- 150 a year, for the slewing drive of a palletizing robot.
- Job: pass a servo motor's torque to a large spur gear.
- Mating gear: 120 teeth, module 2.5, 20° pressure angle, 25 mm wide, 180 mm from the motor's axis.
- Motor shaft: 35 mm diameter, 75 mm from its shoulder to its end, with a key 10 mm wide. The mating gear's teeth lie from 51 to 76 mm beyond the shoulder.
- An M10 end screw and washer on the shaft can clamp against the shoulder, which is 45 mm in diameter.
- The pinion goes in with the motor, through a 72 mm hole.
- Torque 35 N m steady and 88 N m peak, both ways; up to 3,000 rpm.
- Runs in grease, with constant reversals.

A centre distance of 180 mm at module 2.5 means 144 teeth in all, so the pinion has 24. Its tip diameter is 65 mm and passes the 72 mm hole.

Peak torque gives 88 / 0.030 = 2.9 kN at the teeth, reversing all day. I use 16MnCr5, turned, broached and hobbed soft, then case-hardened and ground in the bore. The teeth are 28 mm wide, covering the gear's 25 mm with 3 mm over. They stand at the free end, so the hob runs out over a plain 50 mm hub.

The pinion is 76 mm long, 1 mm more than the shaft, so the washer clamps the pinion and not the shaft's end. The clamping can't hold the pinion still at peak torque: some 30 kN from the M10 screw, with friction of 0.12 at the shoulder's mean radius of 20.5 mm, carries 74 N m of the 88. With a keyway 10.07 mm wide, which slides over any key, the pinion would knock to and fro by 0.07 mm or more. So the finished keyway is 10 P9, 9.949 to 9.985 mm, and is modelled at 9.967 mm. A key at the bottom of its own tolerance, 9.964 mm, could still have 0.02 mm of play in it, so each pinion gets a key wider than its keyway, stoned until it is tight in shaft and pinion alike. The pinion is drawn on with a long M10 screw in the shaft's end, as blows would harm the motor's bearings. From the keyway's corners, 5.5 mm of metal remain to the tooth roots and 3.6 mm to the hub's surface.

The model, in CadQuery:

```python
"""Waist pinion. z = 0 is its free end, 76 beyond the shaft's shoulder, and Z points to the motor."""

import math
import cadquery as cq

LEAD_IN = 1  # a bore's chamfer
MODULE = 2.5
PINION_TEETH = 24
BACKLASH = 0.12
WHEEL_W = 25
SHAFT, SHAFT_L, KEY = 35, 79, 10  # SHAFT_L counts from the motor's flange, 4 before the shoulder


def tooth_ring(teeth):
    """Involute teeth at 20 degrees; one points along X."""
    pitch = MODULE * teeth / 2
    base, tip, root = pitch * math.cos(math.radians(20)), pitch + MODULE, pitch - 1.25 * MODULE
    involute = lambda r: math.tan(a := math.acos(min(base / r, 1))) - a
    half = lambda r: (math.pi * MODULE / 2 - BACKLASH) / (2 * pitch) + involute(pitch) - involute(r)
    at = lambda r, a: (r * math.cos(a), r * math.sin(a))
    foot = max(base, root)
    middle = (foot + tip) / 2 - 0.3
    ring = cq.Workplane("XY").moveTo(*at(root, half(foot) - 2 * math.pi / teeth))
    for k in range(teeth):
        a = 2 * math.pi * k / teeth
        ring = ring.lineTo(*at(root, a - half(foot)))
        if foot > root:
            ring = ring.lineTo(*at(foot, a - half(foot)))
        ring = (
            ring.threePointArc(at(middle, a - half(middle)), at(tip, a - half(tip)))
            .lineTo(*at(tip, a + half(tip)))
            .threePointArc(at(middle, a + half(middle)), at(foot, a + half(foot)))
        )
        if foot > root:
            ring = ring.lineTo(*at(root, a + half(foot)))
    return ring.close()


PINION_W, PINION_L = WHEEL_W + 3, SHAFT_L - 3
KEYWAY, PINION_KEYWAY = 3.3, KEY - 0.033  # DIN 6885: depth in the hub; width 10 P9, with a key fitted to it, for the peaks that overcome the clamping. The end screw clamps the pinion against the shaft's shoulder

gear = (
    tooth_ring(PINION_TEETH)
    .extrude(PINION_W)
    .faces(">Z")
    .workplane(origin=(0, 0, 0))
    .circle(25)
    .extrude(PINION_L - PINION_W)
    .faces(">Z")
    .workplane(origin=(0, 0, 0))
    .hole(SHAFT)
    .faces(">Z")
    .edges()
    .chamfer(LEAD_IN)
)
keyway = cq.Workplane("XY").box(SHAFT / 2 + KEYWAY, PINION_KEYWAY, PINION_L, centered=(False, True, False))

result = gear.cut(keyway)
```
